An underwater inspection vehicle of about 6 kg stands on two side frames, and this is the port one; 60 are needed a year. Measured from its front lower corner (y aft, z up), two 8 mm decks butt against its inner face. One lies at z 17 to 25 over y 32 to 68 and 199 to 234, with M4 screws at y 41, 59, 208 and 225. The other lies at z 81 to 89, with M4 screws at y 14, 32, 299 and 313. At z 209 come M4 screws for cross members at y 116, 254, 334 and 358, and 3.5 mm screws at y 32.5 and 47.5 for a lamp, and at 166 and 182 for a thruster. That thruster's foot, 30 x 8, drops in from above at z 205 to 213. A float lies on top at z 215. Water jets 60 mm across cross the plate at 45°, centred on y 67 and 253, z 126. A snagged tether puts 250 N aft on the last two M4 screws, in sea water; it pulls at z 222.5, 13.5 above them.

The plate has to join everything and still let the jets out. I rout it from 10 mm HDPE, which does not corrode and just floats.

Housings 2 deep locate the decks and the thruster's foot, and 8 mm of plate stays behind them. They are 0.5 wider than the 8 mm sheet, for its tolerance. The thruster's housing is open at the top so that its foot can drop in, and the upper deck's runs the plate's whole length. So the screws hold the foot against upward thrust and that deck fore and aft; otherwise the screws of the decks and the foot only clamp. The cross members and the lamp have no housings, so their screws carry the whole load.

The largest window runs from y 49 to about 300 at jet height and passes most of both jets. The strut ahead of it, about y 34 to 49 at jet height, stands in the front jet, and I accept that loss because it ties the front foot to the top rail. Smaller windows open the rest for water.

The tether's direct share is 125 N a screw. As it pulls 13.5 above the screws, which are 24 apart, it adds 250 x 13.5 / 24 = 141 N up or down on each. Together that is 188 N, or 188 / (4 x 10) = 4.7 MPa on the hole, and HDPE yields at about 25. Holes are 4.5 for M4 and 3.9 for the 3.5 mm screws.

The part in FreeCAD (millimetres):

```python
"""Port plate. x runs aft and y up from the front lower corner; the outer face is at z = 0, the inner one at z = -10."""

import math

import FreeCAD as App
import Part
from FreeCAD import Vector

LENGTH = 370
RAIL_Z = 215
SIDE_T, DECK_T, CLAMP_T = 10, 8, 12
HOUSING, HOUSING_PLAY, RELIEF_R = 2, 0.5, 2.2  # depth, play for the sheet's tolerance, and corner relief of the routed joints
SIDES = (1, -1)
CLEAR = {2: 2.4, 2.2: 2.5, 2.5: 2.9, 3: 3.4, 3.5: 3.9, 4: 4.5, 5: 5.3}
SIDE_OUTLINE = [(0, 0, 26), (62, 0, 30), (84, 10, 40), (196, 10, 30), (214, 0, 20), (256, 0, 30), (LENGTH, 152, 90), (LENGTH, RAIL_Z, 8), (0, RAIL_Z, 5)]
SIDE_WINDOWS = [
    [(49, 29, 6), (260, 29, 14), (308, 112, 40), (282, 166, 48), (92, 166, 90), (49, 146, 16)],
    [(9, 44, 5), (39, 44, 8), (39, 78, 5), (9, 78, 5)],
    [(9, 93, 5), (39, 93, 5), (33, 134, 8), (9, 134, 5)],
    [(9, 144, 5), (33, 144, 5), (42, 158, 10), (40, 175, 6), (9, 175, 5)],
    [(51, 160, 3), (99, 178, 3), (74, 201, 8), (54, 201, 6)],
    [(92, 201, 3), (118, 177, 8), (208, 177, 8), (238, 201, 3)],
    [(222, 177, 3), (270, 175, 50), (310, 155, 10), (350, 155, 6), (352, 200, 6), (252, 200, 8)],
    [(308, 144, 4), (319, 110, 3), (344, 144, 4)],
]
FOOT_HOLE_D, FOOT_HOLE_YZ = 5, (27, 19)  # in each front foot
LOWER_Z, DECK_Z = 17, 81  # undersides
LOWER_ENDS = [(32, 68), (199, 234)]
LOWER_BOLTS, DECK_BOLTS = (41, 59, 208, 225), (14, 32, 299, 313)
BAR = 12
BAR_Y = 346
BAR_PITCH = 24
ARM_Z = RAIL_Z - BAR / 2  # the row of screws in the top rails
HULL_Y = 44
TUBE_L = 194
LIP = 8
REAR_LIP = 14
STERN_Y = HULL_Y + LIP + TUBE_L + REAR_LIP
SADDLE_Y = (116, STERN_Y - CLAMP_T / 2)
VERTICAL_Y = 174
BRACKET_W = 30
BRACKET_FOOT_X = 8
LAMP_CLAMP_Y = 40
LAMP_SCREW_Y = 7.5


def rounded(corners):
    """A face through corners (u, v, radius)."""
    points = [Vector(u, v, 0) for u, v, r in corners]
    arcs = []
    for i, (u, v, r) in enumerate(corners):
        corner = points[i]
        back = (points[i - 1] - corner).normalize()
        ahead = (points[(i + 1) % len(points)] - corner).normalize()
        half = back.getAngle(ahead) / 2
        reach = r / math.tan(half)
        middle = corner + (back + ahead).normalize() * (r / math.sin(half) - r)
        arcs.append((corner + back * reach, middle, corner + ahead * reach))
    edges = []
    for i, arc in enumerate(arcs):
        edges.append(Part.Arc(*arc).toShape())
        edges.append(Part.LineSegment(arc[2], arcs[(i + 1) % len(arcs)][0]).toShape())
    return Part.Face(Part.Wire(edges))


def about(size, middle=0):
    return middle - size / 2, middle + size / 2


def housing(x, y, length, width):
    """A routed seat for the end of a plate, with reliefs for its corners."""
    u, v = (length + HOUSING_PLAY) / 2, (width + HOUSING_PLAY) / 2
    reach = RELIEF_R * (1 + math.sqrt(3)) / 2  # from a corner to where its relief leaves the side
    bulge = RELIEF_R * (math.sqrt(2) - 1) / 2  # of the relief beyond the corner, along x and y
    arcs = []
    for sx, sy in ((-1, -1), (1, -1), (1, 1), (-1, 1)):
        arc = [
            Vector(x + sx * u, y + sy * (v - reach), -SIDE_T),
            Vector(x + sx * (u + bulge), y + sy * (v + bulge), -SIDE_T),
            Vector(x + sx * (u - reach), y + sy * v, -SIDE_T),
        ]
        arcs.append(arc if sx == sy else arc[::-1])
    edges = []
    for i, arc in enumerate(arcs):
        edges.append(Part.Arc(*arc).toShape())
        edges.append(Part.LineSegment(arc[2], arcs[(i + 1) % 4][0]).toShape())
    return Part.Face(Part.Wire(edges)).extrude(Vector(0, 0, HOUSING))


def hole(x, y, diameter):
    return Part.makeCylinder(diameter / 2, SIDE_T + 2, Vector(x, y, -SIDE_T - 1))


DECK_JOINTS = [(y, z + DECK_T / 2) for z, ys in ((LOWER_Z, LOWER_BOLTS), (DECK_Z, DECK_BOLTS)) for y in ys]
RAIL_SCREWS = (*SADDLE_Y, *about(BAR_PITCH, BAR_Y))

plate = rounded(SIDE_OUTLINE).extrude(Vector(0, 0, -SIDE_T))
plate = plate.cut([rounded(window).extrude(Vector(0, 0, -SIDE_T)) for window in SIDE_WINDOWS])

holes = [hole(y, z, CLEAR[4]) for y, z in DECK_JOINTS]
holes += [hole(y, ARM_Z, CLEAR[4]) for y in RAIL_SCREWS]
holes += [hole(y + s * step, ARM_Z, CLEAR[3.5]) for y, step in ((VERTICAL_Y, BRACKET_FOOT_X), (LAMP_CLAMP_Y, LAMP_SCREW_Y)) for s in SIDES]
holes.append(hole(*FOOT_HOLE_YZ, FOOT_HOLE_D))
plate = plate.cut(holes)

# housings for the decks and the vertical thruster's bracket
seats = [housing((y0 + y1) / 2, LOWER_Z + DECK_T / 2, y1 - y0, DECK_T) for y0, y1 in LOWER_ENDS]
seats.append(Part.makeBox(LENGTH, DECK_T + HOUSING_PLAY, HOUSING, Vector(0, DECK_Z - HOUSING_PLAY / 2, -SIDE_T)))
seats.append(housing(VERTICAL_Y, ARM_Z + DECK_T / 2, BRACKET_W, 2 * DECK_T))
plate = plate.cut(seats)

result = plate.removeSplitter()
Part.show(result)
```
